When a drone's arm is folded, something has to catch it and keep it from swinging in the van. Your part does that, from the hinge of the next arm.

Datum: the middle of the hinge's upright side face, y straight out from it, z up, x outward along that hinge's arm. The face runs from x = -7 to 6.5 and z = -25 to 25, with M3 threads at z = ±11.

The folded arm brings a round lug that points down. It comes to rest at x = -4.4, y = 33.6 with its tip at z = -29. The lug is 2.6 mm across at the tip and 4.4 mm just above. It arrives level, moving toward the face and about 42° off square to it. The lamp at that arm's end then comes as near as y = 9.9, at z = ±5, and must not be touched.

One hand must latch and free it, with no loose parts. Expect sun, dust and spray. We build 2,400 a year.

A sprung finger does this in one piece, so I mould it in PA6-GF30. The whole profile is drawn along x, 12 mm wide. Finger, notch and opening all release in that pull without slides, and only the two screw holes are drilled.

The finger runs out under the lug and is about 2.9 mm thick. The lug rides up a ramp at its tip, bends it down some 1.8 mm and drops into a notch. Over a free length of about 28 mm that is 1.5 x 2.9 x 1.8 / 28² = 1% strain, which this nylon stands for short moments. A shoulder at y = 31.3 stops the arm from travelling further.

Bending the finger down takes 3 x 6000 x 24.4 x 1.8 / 28³ = 36 N, with 6000 MPa for moist nylon and 24.4 mm⁴ for the section. Along the lug's slanting path the bent tip's ramp rises 29° and the notch's outer side 35°, and a friction of 0.2 adds 11°. So I estimate 36 x tan 40° = 30 N to latch and 36 x tan 46° = 37 N to pull free, which is within one hand's strength but still to be tried by hand. A dry part, at 9500 MPa, takes over half as much again.

The block between the screws is cored by a 4 x 8 mm opening. It stands 8.5 mm off the face, which leaves 9.9 - 8.5 = 1.4 mm to the lamp. Round the screws it is moulded solid, 6 mm thick against the finger's 2.9 mm, and may sink or void there. So the gate belongs beside the lower screw, to pack the finger's root. The upper screw's end is then packed only through the 2 mm walls beside the opening, which freeze first. So the first mouldings should be sawn lengthwise before they are drilled, through that root and both screws' places, to look for voids.

The model, in CadQuery:

```python
"""Arm rest. The lug under the neighbour's folded pod bends the finger 1.8 down and drops into its notch: an estimated 30 N to latch, 37 N to pull free."""

import math
import cadquery as cq

REST_SCREW_Z = 11
REST_T = 6
REST_ARCH = 8.5
CATCH_STOP = 31.3


def drafted(points, radius, half_width, taper):
    """A rounded profile of (y, z), drafted both ways from the middle plane x = 0."""
    outline = cq.Wire.makePolygon([cq.Vector(0, y, z) for y, z in points], close=True)
    outline = outline.fillet2D(radius, outline.Vertices())
    inset = half_width * math.tan(math.radians(taper))
    side = outline.offset2D(-inset, "intersection")[0].translate(cq.Vector(half_width, 0, 0))
    half = cq.Workplane(obj=cq.Solid.makeLoft([outline, side], True))
    return half.mirror("YZ", union=True)


FINGER = [(5, -29.3), (26, -30.3), (30, -32), (43, -33.5), (43, -30.2), (37.5, -26.9), (35.4, -29.3), (CATCH_STOP, -29.3), (CATCH_STOP, -25.5), (29, -25.5), (26, -27.5), (REST_T + 3, -26.5)]
REST_SHAPE = [(0, 21), (0, 6), (0.4, 4), (0.4, -4), (0, -6), (0, -24), *FINGER, (REST_T, -22), (REST_T, -7.5), (REST_ARCH, -6.5), (REST_ARCH, 6.5), (REST_T, 7.5), (REST_T, 15.5), (3, 21)]
WINDOW = [(REST_ARCH / 2 + y, z) for y, z in [(-2, -4), (2, -4), (2, 4), (-2, 4)]]

screw_holes = (
    cq.Workplane("XZ", origin=(0, REST_T, 0))
    .pushPoints([(0, s * REST_SCREW_Z) for s in (-1, 1)])
    .circle(3.2 / 2)
    .extrude(REST_T + 1)
)

result = (
    drafted(REST_SHAPE, 0.8, 6, 0.6)
    .cut(drafted(WINDOW, 1, 6, -0.6))
    .cut(screw_holes)
)
```
